Each of two pistons in an air slide drives a rod with 79 N at 0.7 MPa, in a honed 12 mm bore, at up to 500 mm/s. Take its front face as datum: a washer is clamped there by the rod's M4 stud, which enters 6 mm; a brittle ring magnet, 11 mm outside, 7 mm inside and 3 mm thick, lies just behind the washer in one of the two. At full stroke the bore starts to widen 9.6 mm behind the datum, and neither the bought seal (8 mm inside, 1.4 mm wide, standing 0.15 mm into the bore wall) nor the guiding diameter may reach that point; at home, air enters 28 mm behind the datum. Yearly need: 6,000.

The widened bore decides the shape. The head that guides and seals has to stay more than 9.6 mm behind the front face, so an 11 mm neck, 6.5 mm long, separates it from the magnet's seat. The head's full diameter then ends 10.15 mm behind the datum and the seal groove 12.85 mm. The whole piston is 17.2 mm long, clear of the air inlet.

The head is 11.9 mm across, 0.05 mm clear all round. The seal groove has an 8 mm floor and is 1.85 mm wide, so the seal is squeezed by 7 % and has room to spread.

A 6.8 mm spigot, 3.2 mm long, passes through the magnet. The washer clamps on the spigot, and the magnet keeps 0.2 mm of play and carries no tightening load.

It is turned from 6061 bar, light and non-magnetic, and anodised against wear.

The model, in CadQuery:

```python
"""Piston. Its rear face is at z = 0 and z runs forward; the front face, the datum, is at z = PISTON_L."""

from math import radians, tan
import cadquery as cq

PITCH = {2: 0.4, 2.5: 0.45, 3: 0.5, 4: 0.7, 5: 0.8, 8: 1}
MOUTH = 0.3  # chamfer at the mouth of a hole
POINT = tan(radians(20))  # height of a 140 degree drill point, to its radius
PISTON_D, PISTON_LAND, PISTON_HEAD, PISTON_NECK, PISTON_THREAD = 11.9, 2.5, 7.5, 6.5, 7.1  # the neck keeps the head out of the widened bore
SEAL_ID = 8
SEAL_GROOVE_W = 1.85
MAGNET_D, MAGNET_BORE, MAGNET_T, MAGNET_PLAY = 11, 7, 3, 0.2  # the washer seats on the piston's spigot, and spares the brittle magnet
MAGNET_SEAT = PISTON_HEAD + PISTON_NECK
PISTON_L = MAGNET_SEAT + MAGNET_T + MAGNET_PLAY


def core_depth(size, thread):
    """How deep the tap drill's full diameter goes under a blind thread."""
    return round(thread + 1.5 * PITCH[size] + 0.05, 2)


def turned(points):
    """Revolves (radius, z) points about z."""
    return cq.Workplane("XZ").polyline(points).close().revolve(360, (0, 0), (0, 1))


def tapped(size, thread):
    """A blind tapped hole, as a solid to cut, down from z = 0."""
    major, core = size / 2, (size - PITCH[size]) / 2
    mouth, depth = MOUTH * min(1, size / 4), core_depth(size, thread)
    return turned([(0, 0), (major + mouth, 0), (major, -mouth), (major, -thread),
                   (core, -thread), (core, -depth), (0, -depth - core * POINT)])


r, groove, neck, spigot = PISTON_D / 2, SEAL_ID / 2, MAGNET_D / 2, (MAGNET_BORE - MAGNET_PLAY) / 2
piston = turned([(0, 0), (r - MOUTH, 0), (r, MOUTH), (r, PISTON_LAND), (groove, PISTON_LAND), (groove, PISTON_LAND + SEAL_GROOVE_W),
                 (r, PISTON_LAND + SEAL_GROOVE_W), (r, PISTON_HEAD - r + neck), (neck, PISTON_HEAD),
                 (neck, MAGNET_SEAT), (spigot, MAGNET_SEAT), (spigot, PISTON_L - MOUTH), (spigot - MOUTH, PISTON_L), (0, PISTON_L)])
piston = piston.cut(tapped(4, PISTON_THREAD).translate((0, 0, PISTON_L)))

result = piston
```
